- Keeps the left upright of a lifting arm from bending sideways when the load pulls across a slope.
- The upright is a 10 mm steel plate, about 300 mm wide at half height. The part joins its outer face.
- Datum: y rearward from the front axle, z up from the floor.
- Keep clear of two shaft collars, 54 mm across, at (620, 835) and (667, 587).
- Below and beside it lies a 5 mm clamping angle on the same face. Its opening is bounded by (374, 465), (408, 534) in front, z 387 below, and the line (540, 387) to (612, 556) behind.
- Side load: about 220 N at the upper shaft.
- Rain and mud must not collect in it.
- 30 a year.

A 10 mm plate is strong enough in its own plane but limp across it. Metal held away from the plate cures that more cheaply than a thicker plate does.

The part is a tapered channel of 3 mm S235, 35 mm high. Its flanges' free edges are welded to the upright, so plate and channel form a closed box. At z 600 the plate alone has a second moment of about 25,000 mm⁴; with the channel it has about 500,000, some twenty times as much.

The web stays inside the opening in the clamping angle and ends 43 mm from the upper shaft's centre, which leaves 16 mm to the collar. Three edges are flanged. The front edge has a kink, so its flange is in two lengths, each stopped 1.5 mm short of the corners to let the brake bend it cleanly. Top and bottom stay open, so water runs through. Laser cutting and three bends with 3 mm inner radii make it without tooling.

The model, in build123d:

```python
"""Stiffener left. x and y here are the brief's y and z; z runs inward from the web's outer face, and the upright's face lies at z = 35."""

import math
from build123d import *

STIFFENER_T, STIFFENER_H, STIFFENER_BEND_R, STIFFENER_RELIEF = 3, 35, 3, 1.5
STIFFENER_WEB = [(402, 400), (470, 404), (632, 782), (592, 800), (426, 536)]
Z = Vector(0, 0, 1)


def closed(turns):
    """A face from (start, middle, end) of each arc, joined by straight lines."""
    edges = []
    for (a, m, b), (following, _, _) in zip(turns, turns[1:] + turns[:1]):
        if (b - a).length > 1e-6:
            edges.append(Edge.make_three_point_arc(a, m, b))
        if (following - b).length > 1e-6:
            edges.append(Edge.make_line(b, following))
    return Face(Wire(edges))


def rounded(points):
    """A polygon whose corners (x, y, radius) are filleted."""
    spots, turns = [Vector(*p[:2]) for p in points], []
    for k, p in enumerate(spots):
        u, v = (spots[k - 1] - p).normalized(), (spots[(k + 1) % len(spots)] - p).normalized()
        r, half = points[k][2] if len(points[k]) > 2 else 0, math.radians(u.get_angle(v)) / 2
        turns.append((p + u * r / math.tan(half), p + (u + v).normalized() * (r / math.sin(half) - r), p + v * r / math.tan(half)) if r else (p, p, p))
    return closed(turns)


def flange(a, b, t, r, reach, up):
    """The section of a square flange on the edge a to b of a web t thick, and the edge to extrude it along. reach is measured from the web's far face."""
    a, edge = Vector(*a), Vector(*b) - Vector(*a)
    out = edge.normalized().cross(Z)
    z = (lambda h: h) if up else (lambda h: t - h)
    section = rounded([(0, z(0)), (r + t, z(0), r + t), (r + t, z(reach)), (r, z(reach)), (r, z(t), r), (0, z(t))])
    return Plane(a, x_dir=out, z_dir=out.cross(Z)) * section, edge


up = True

with BuildPart() as channel:
    with BuildSketch():
        add(rounded(STIFFENER_WEB))
    extrude(amount=STIFFENER_T)
    for k in (1, 3, 4):
        a, b = Vector(STIFFENER_WEB[k]), Vector(STIFFENER_WEB[(k + 1) % len(STIFFENER_WEB)])
        relief = (b - a).normalized() * STIFFENER_RELIEF
        section, edge = flange(a + relief, b - relief, STIFFENER_T, STIFFENER_BEND_R, STIFFENER_H, up)
        extrude(section, amount=edge.length, dir=edge.normalized())

result = channel.part
```
